Grippers bolt to this part at the end of a small robot arm. Its outer face follows ISO 9409-1-50-4-M6: four M6 threads at 45° on a 50 mm circle, a 6 mm H7 pin hole on the same circle at 180°, a 31.5 mm H7 centring bore and a 63 mm h8 rim. That face must stand at least 6 mm clear of the tool body behind it.

The tool body has a 63.01 mm H7 recess, 3.5 mm deep, with a 3.5 mm floor. Through the floor come eight M3 x 10 countersunk screws on a 43 mm circle, the first at 22.5°, and a 3 mm dowel at 0° on that circle. Two M3 studs stick out 1 mm from the floor at 18 mm radius, at 90° and 270°. The last joint can twist with 36 N m. Grippers are changed often. 2,000 of these flanges are made a year.

Nearly every face here is round and held to a close fit, so I turn it from 6061-T6 bar and drill it on the mill. Rim and centring bore share the turning axis, which keeps a gripper central.

Thickness is the main free size. At 11 mm, 3.5 mm sits in the body's recess and 7.5 mm stands clear. The M6 threads end 8 mm deep, and only their 5 mm core goes right through. The body's floor lies right behind them: with threads all the way, a screw that reaches deeper than 11 mm would press on it and force the flange off its M3 screws. Here a long screw jams where the thread ends, 3 mm short of the floor. That takes a bottoming tap, whose lead of up to 2 mm still leaves the last 1 mm of core bare. In 6061-T6, 8 mm of thread bears about π x 6 x 8 / 2 x 200 = 15 kN, and a tightened M6 screw of class 8.8 pulls with about 10 kN. The arm's manual must limit the reach of gripper screws to 8 mm, because a longer one jams before it clamps the gripper. The centring bore is 6 mm deep and leaves a 5 mm web behind it.

The M3 threads enter from the back, 8 mm deep for screws that reach 6.5 mm, and don't break through the tool's face. Sharing 36 N m, each screw sees 36 / 0.0215 / 8 = 210 N. A reamed hole takes the dowel, which sets the pin hole's angle. Two shallow holes, 2.2 mm deep, clear the studs; without them the flange would rock on their ends.

The part in build123d (millimetres):

```python
"""Tool flange. The tool's face is at z = -45.5 and looks toward -Z, the back is at z = -34.5; z = 0 is the tool body's end toward the arm."""

import math
from types import SimpleNamespace as Sizes
from build123d import *

TOOL_REACH = 105  # J5 to the tool face
SEAM_GAP = 0.5  # between a sleeve and the housing that turns on it
DOWEL_D, DOWEL_LENGTH, DOWEL_INSET = 3, 8, 3.5
LEAD = 0.5
M3 = 3
M3_CORE = 2.5
M3_CLEAR = 3.4
WEB = 7
OUTPUT_SEAL_STEP = 1
FRONT_BEARING_Z, BEARING_WIDTH = 24.5, 7
END_TURNS = 4
WAVE_WASHER = 1
BRAKE_LENGTH = 14
RING_WEB, RING_THICK = 2.5, 1.8  # of the motor's encoder ring, and of the output's
SHAFT_NUT = 2.5
TUBE_NUT = 3
LEG_SKIRT_WALL = 1.5
READER_THICK = 1.6
READER_GAP = 0.6
ENCODER_PLATE_THICK = 5
TUBE_BEARING_WIDTH = 4
SPACER_LENGTH = 6
BOARD_THICK = 1.6


def joint_sizes(**given):
    """Sizes of one of the arm's joints; the flange uses only port_z."""
    s = Sizes(**given)
    s.spigot = s.gear_d - 6
    s.dowel_r = s.spigot / 2 - DOWEL_INSET
    s.gear_screw_r = s.gear_d / 2 - 3
    s.output_seal_d = s.gear_d + 2 * OUTPUT_SEAL_STEP
    s.flange_angles = [360 * k / s.flange_screws for k in range(s.flange_screws)]
    s.seam_angles = [a + 180 / s.flange_screws for a in s.flange_angles]  # one seam screw between each two of the flange
    s.race_d = s.gear_d - 14
    s.spline_d = s.gear_d - 20
    s.nose_seal_d = s.nose_d + 6
    s.tube_pilot_d = s.nose_d + 2
    s.tube_screw_r = s.nose_seal_d / 2 + 3
    s.leg_r = s.stator_d / 2 + 4
    s.leg_side = s.leg_r * math.sqrt(0.5) - 4
    s.plate_d = s.stator_d + 14
    s.legs_d = s.plate_d + 2 * LEG_SKIRT_WALL
    s.lead_notch_r = s.stator_d / 2 - 6
    s.brake_screw_r = s.brake_d / 2 - 3.5
    s.reader_screw_r = s.ring_d / 2 + 4
    s.reader_d = 2 * s.reader_screw_r + 5
    s.web_z = s.gear_z - s.gear_grip + s.gear_screw - WEB  # the front plate's rim makes up the length between gear and web
    s.spline_ring, s.flexspline_ring = s.flex_d + 1, s.stator_d + 3  # bores of the gear's two O-rings
    s.stack_z = FRONT_BEARING_Z + BEARING_WIDTH + 1 + END_TURNS
    s.rear_bearing_z = s.stack_z + s.rotor_seat + END_TURNS + 1
    s.motor_end_z = s.rear_bearing_z + 3
    s.brake_z = s.rear_bearing_z + BEARING_WIDTH + WAVE_WASHER + 1.5
    s.ring_z = s.brake_z + BRAKE_LENGTH + 0.5
    s.shaft_end_z = s.ring_z + RING_WEB + SHAFT_NUT
    s.output_ring_z = s.shaft_end_z + 0.5
    s.ring_top_z = s.output_ring_z + RING_THICK
    s.encoder_plate_z = s.ring_top_z + READER_GAP + READER_THICK
    s.deck_z = s.encoder_plate_z + ENCODER_PLATE_THICK
    s.tube_bearing_z = s.encoder_plate_z + 0.5
    s.tube_end_z = s.tube_bearing_z + TUBE_BEARING_WIDTH + TUBE_NUT
    s.board_z = s.deck_z + SPACER_LENGTH
    s.post_z = s.board_z + BOARD_THICK
    s.cap_seat_z = s.post_z + s.post
    return s


WRIST_SHAFT = dict(gear_screw=25, plate_angles=[90, 270], rotor_seat=12, shaft_bore=14, nose_d=17, nose_seal=3, circlip=1, circlip_groove_d=16.2, shaft_end_d=19, shaft_flats=17.5, journal=20,
                   rotor_bore=23, bearing_d=32, hub_d=32, seal_d=26, tube_d=13, tube_bore=9, tube_seat=12, tube_bearing_d=18, ring_d=36, post=35, flange_screws=8, wall=3)
WRIST = joint_sizes(name="Wrist", d=78, belly_d=80, belly_z=60, top_d=75, length=141, port_z=59, port_end=56.5, rim_z=95,
                    gear_d=70, gear_z=23.5, gear_grip=15.5, flex_d=36, flange_screw_r=22, gear_angles=[22.5 + 45 * k for k in range(8)], stator_d=50, stack=12, rotor_d=31, brake_d=44, **WRIST_SHAFT)
CORNERS = [45, 135, 225, 315]
TOOL_FACE = TOOL_REACH - WRIST.port_z - SEAM_GAP  # below the tool body's sleeve
TOOL_FLOOR = 3.5
TOOL_FLANGE_D, TOOL_FLANGE_THICK = 63, 11
TOOL_CIRCLE_R, TOOL_PILOT_D, TOOL_PILOT_DEPTH, TOOL_PIN_D = 25, 31.5, 6, 6
TOOL_THREAD_DEPTH = 8  # stops a long gripper screw short of the tool body's floor; cut with a bottoming tap
TOOL_SCREW_R, TOOL_SCREW_ANGLES = 21.5, [22.5 + 45 * k for k in range(8)]  # a dowel stands on the same circle
TOOL_FLOOR_Z = TOOL_FLANGE_THICK + TOOL_FLOOR - TOOL_FACE
TOOL_BOARD_HOLE_R = 18
TOOL_BOARD_ANGLES = [90, 270]
OVER = Rot(180, 0, 0)


def sin(degrees):
    return math.sin(math.radians(degrees))


def cos(degrees):
    return math.cos(math.radians(degrees))


def tan(degrees):
    return math.tan(math.radians(degrees))


def polar(r, angle, z=0):
    return Vector(r * cos(angle), r * sin(angle), z)


def half_section(*run):
    """A sketch on XZ through (radius, z) corners; a list among them is a smooth curve, and a corner's third number rounds it."""
    edges, last = [], None
    parts = [[Vector(r, 0, z) for r, z, *_ in (item if isinstance(item, list) else [item])] for item in run]
    for points in parts + [parts[0][:1]]:
        if last is not None and (points[0] - last).length > 1e-6:
            edges.append(Edge.make_line(last, points[0]))
        if len(points) > 1:
            edges.append(Edge.make_spline(points))
        last = points[-1]
    face = Face(Wire(edges))
    for item, points in zip(run, parts):
        if isinstance(item, tuple) and len(item) == 3:
            face = face.fillet_2d(item[2], [face.vertices().sort_by_distance(points[0])[0]])
    return face


def on_circle(r, z, angles, turn=Rot()):
    return [Pos(polar(r, a, z)) * turn for a in angles]


def holes(name, places, d, depth, thread=0, tap=0, sink=0, ream=False, flat=False):
    """Equal holes, each going down its place's Z. thread is the size and tap its depth; sink is a countersink's diameter."""
    return Sizes(name=name, places=places, d=d, depth=depth, thread=thread, tap=tap, sink=sink, ream=ream, flat=flat)


def tapped(name, places, tap, through=False):
    return holes(name, places, M3_CORE, tap + (1.5 if through else 1), M3, tap)


def cut_holes(*groups):
    for h in groups:
        r, mouth = h.d / 2, (h.thread or h.d) / 2
        wall = [(h.sink / 2, 0.5), (h.sink / 2, 0), (mouth, mouth - h.sink / 2)] if h.sink else [(mouth, 0.5)]
        wall += [(mouth, -h.tap), (r, -h.tap)] if h.thread else []
        tip = 0 if h.flat else r / tan(59)
        with Locations(*h.places):
            add(Solid.revolve(half_section((0, 0.5), *wall, (r, -h.depth), (0, -h.depth - tip)), 360, Axis.Z),
                rotation=(0, 0, 50), mode=Mode.SUBTRACT)


TOOL_DOWEL = Pos(TOOL_SCREW_R, 0, TOOL_FLOOR_Z - TOOL_FLOOR)  # clocks the flange


def tool_flange_holes():
    """ISO 9409-1-50-4-M6: four M6 threads and a 6 H7 pin hole on a 50 circle."""
    return Sizes(face=[holes("TOOL THREADS M6", on_circle(TOOL_CIRCLE_R, -TOOL_FACE, CORNERS, OVER), 5, TOOL_FLANGE_THICK + 3, thread=6, tap=TOOL_THREAD_DEPTH),
                       holes("PIN HOLE", on_circle(TOOL_CIRCLE_R, -TOOL_FACE, [180], OVER), TOOL_PIN_D, 7.5, ream=True)],
                 back=[tapped("FLANGE SCREWS", on_circle(TOOL_SCREW_R, TOOL_FLANGE_THICK - TOOL_FACE, TOOL_SCREW_ANGLES), 8),
                       holes("DOWEL", [TOOL_DOWEL], DOWEL_D, DOWEL_LENGTH / 2 + 1.5, ream=True),
                       holes("ROOM FOR STUDS", on_circle(TOOL_BOARD_HOLE_R, TOOL_FLANGE_THICK - TOOL_FACE, TOOL_BOARD_ANGLES), M3_CLEAR, 2.2)])


def tool_flange_outline():
    """The 63 h8 rim and 31.5 H7 centring bore of ISO 9409-1-50-4-M6."""
    rim, pilot, face, back = TOOL_FLANGE_D / 2, TOOL_PILOT_D / 2, -TOOL_FACE, TOOL_FLANGE_THICK - TOOL_FACE
    return [(0, face + TOOL_PILOT_DEPTH), (pilot, face + TOOL_PILOT_DEPTH), (pilot, face + LEAD), (pilot + LEAD, face), (rim - LEAD, face), (rim, face + LEAD),
            (rim, back - LEAD), (rim - LEAD, back), (0, back)]


with BuildPart() as piece:
    revolve(half_section(*tool_flange_outline()))
    cut_holes(*tool_flange_holes().face, *tool_flange_holes().back)

result = piece.part
```
